A thin plastic discharge tube needs an arm to carry it out from a dispenser. Taking the arm's root face and the tube's axis as datum, the connector offers a 10 mm spigot with flats 8 mm apart, a 10.7 mm barb 2.1 mm in and a nose from 11.4 to 21.7 mm, 7 mm across and narrowing by 0.2 mm beyond 14.7 mm; the 4.5 mm tube runs on level, turns down on an 18 mm radius to a vertical line at 82.2 mm and ends 35.2 mm below, where a closure reaches up to 30.6 mm below, and the closure's 13 mm strap eye sits round the connector between 2 and 12 mm with its strap leaving downward. Pressing the closure on puts 15 N upward on the tube's end; the arm goes through a 121 °C autoclave, and 15,000 are needed yearly.

The tube and eye must be laid in from below, so the arm is an open channel. PP suits the autoclave and the snap fits, and the arm is one moulding: a core drawn downward forms the inside, and a stepped side pin through that core forms the connector's holes in the two webs. The pin is drawn out at the root face before the core moves.

Walls are 1.2 mm. The channel tapers from 18.6 mm wide at the root to 7.2 mm at the bend, as the bending load does. Two webs hold the connector: the first is keyed by the flats and snaps behind the barb, the second grips the nose. The strap's eye is captive between them.

In the bend two lips, 3.1 mm apart, clip the 4.5 mm tube. The bend's back is open, so that the upper tool half can shape the tube's seat above those lips. There only two walls 6.6 mm deep remain: 15 x 18 / 17 = 16 MPa, which PP stands. The arm stops 22 mm down, clear of the closure.

CAD program (CadQuery, mm):

```python
"""Spout arm."""

from math import cos, radians, sin
import cadquery as cq

DRAFT = 0.8
SNUG = 0.035
NUT_TO = 44
SPIGOT_D = 10
SPIGOT_FLATS = 8
NOSE_D = 7
WEB_AT = 57.5
WEB_T = 1.8
WEB_DEPTH = 7.2
CLIP_GAP = 3.1
BEND_R = 18
REACH = 126.5
ARM_FROM, ARM_CONE, ARM_ROOT_R, ARM_TIP_R, ARM_WALL = NUT_TO + 0.3, 56.5, 9.3, 3.6, 1.2
ARM_ROOT_DEPTH, ARM_DEPTH, ARM_DROP = 8.5, 5.6, 22


def across(x):
    """A workplane across the arm at x."""
    return cq.Workplane("YZ", origin=(x, 0, 0))


def arch(plane, r, depth):
    """The arm's section: a round back and two sides that open a little."""
    lean = radians(2)
    foot = (r + depth * sin(lean)) / cos(lean)
    return (
        plane.moveTo(r * cos(lean), r * sin(lean))
        .threePointArc((0, r), (-r * cos(lean), r * sin(lean)))
        .lineTo(-foot, -depth)
        .lineTo(foot, -depth)
        .close()
    )


def arm_body(inset=0.0, past=0.0):
    """The arm as a solid, from its root along -x; inset gives the room inside, which runs past the open edges."""
    bend, root, tip = ARM_FROM - REACH + BEND_R, ARM_ROOT_R - inset, ARM_TIP_R - inset

    def level(z):
        return cq.Workplane(cq.Plane(origin=(bend - BEND_R, 0, z), xDir=(0, 1, 0), normal=(0, 0, 1)))

    cone = cq.Solid.makeLoft(
        [
            arch(across(past), root, ARM_ROOT_DEPTH + 1 + past).val(),
            arch(across(ARM_FROM - ARM_CONE), root, ARM_ROOT_DEPTH + 1 + past).val(),
            arch(across(bend), tip, ARM_DEPTH + past).val(),
        ],
        True,
    )
    elbow = arch(across(bend), tip, ARM_DEPTH + past).revolve(90, (0, -BEND_R, 0), (-1, -BEND_R, 0))
    drop = cq.Solid.makeLoft(
        [
            arch(level(-BEND_R), tip, ARM_DEPTH + past).val(),
            arch(level(-ARM_DROP - past), tip + 0.1, ARM_DEPTH + past - 0.1).val(),
        ],
        True,
    )
    return cq.Workplane(obj=cone).union(elbow).union(cq.Workplane(obj=drop))


def under_arm():
    """All that lies below the arm's lower edge, behind the bend."""
    step = ARM_FROM - ARM_CONE
    edge = [(20, -ARM_ROOT_DEPTH), (step - 1, -ARM_ROOT_DEPTH), (step - 6, -ARM_DEPTH), (ARM_FROM - REACH + BEND_R, -ARM_DEPTH)]
    return (
        cq.Workplane("XZ")
        .polyline(edge + [(edge[-1][0], -ARM_DROP), (20, -ARM_DROP)])
        .close()
        .extrude(3 * ARM_ROOT_R, both=True)
    )


def open_back():
    """The back of the bend, where the tube lies open."""
    centre = (ARM_FROM - REACH + BEND_R, 0, -BEND_R)
    disc = cq.Workplane("XZ", origin=centre).circle(BEND_R + 1).extrude(2 * ARM_ROOT_R, both=True)
    return (
        cq.Workplane("XZ", origin=centre)
        .polyline([(-2 * BEND_R, 0.5), (0, 0.5), (0, BEND_R), (3, BEND_R + 6), (-2 * BEND_R, BEND_R + 6)])
        .close()
        .extrude(ARM_ROOT_R, both=True)
        .cut(disc)
    )


def arm_seats():
    """The connector's seats in the arm's two webs."""
    flats = across(1).rect(SPIGOT_FLATS, 2 * SPIGOT_D).extrude(-WEB_T - 2)
    spigot = across(1).circle(SPIGOT_D / 2 - SNUG).extrude(-WEB_T - 2).intersect(flats)
    nose = across(0).circle(NOSE_D / 2 - SNUG).extrude(ARM_FROM - WEB_AT - WEB_T)
    return spigot.union(nose)


bend = ARM_FROM - REACH + BEND_R

room = arm_body(ARM_WALL, 1)
for x, depth in ((-WEB_T / 2, 2 * ARM_ROOT_DEPTH), (ARM_FROM - WEB_AT, WEB_DEPTH)):  # two webs, the strap's eye between them
    web = (
        cq.Workplane("XY", origin=(x, 0, ARM_ROOT_R))
        .rect(WEB_T, 3 * ARM_ROOT_R)
        .extrude(-ARM_ROOT_R - depth, taper=DRAFT)
    )
    room = room.cut(web)
room = room.cut(across(-1).rect(4 * ARM_ROOT_R, 4 * ARM_ROOT_R).extrude(3))

# two lips clip the tube's bend
lips = (
    across(bend)
    .polyline([(2.8, 0), (CLIP_GAP / 2, -2), (CLIP_GAP / 2, -2.4), (2.8, -ARM_DEPTH + 0.3)])
    .close()
    .revolve(90, (0, -BEND_R, 0), (-1, -BEND_R, 0))
    .mirror("XZ", union=True)
)

arm = arm_body().cut(room).cut(under_arm()).cut(open_back()).cut(arm_seats()).union(lips)

result = arm
```
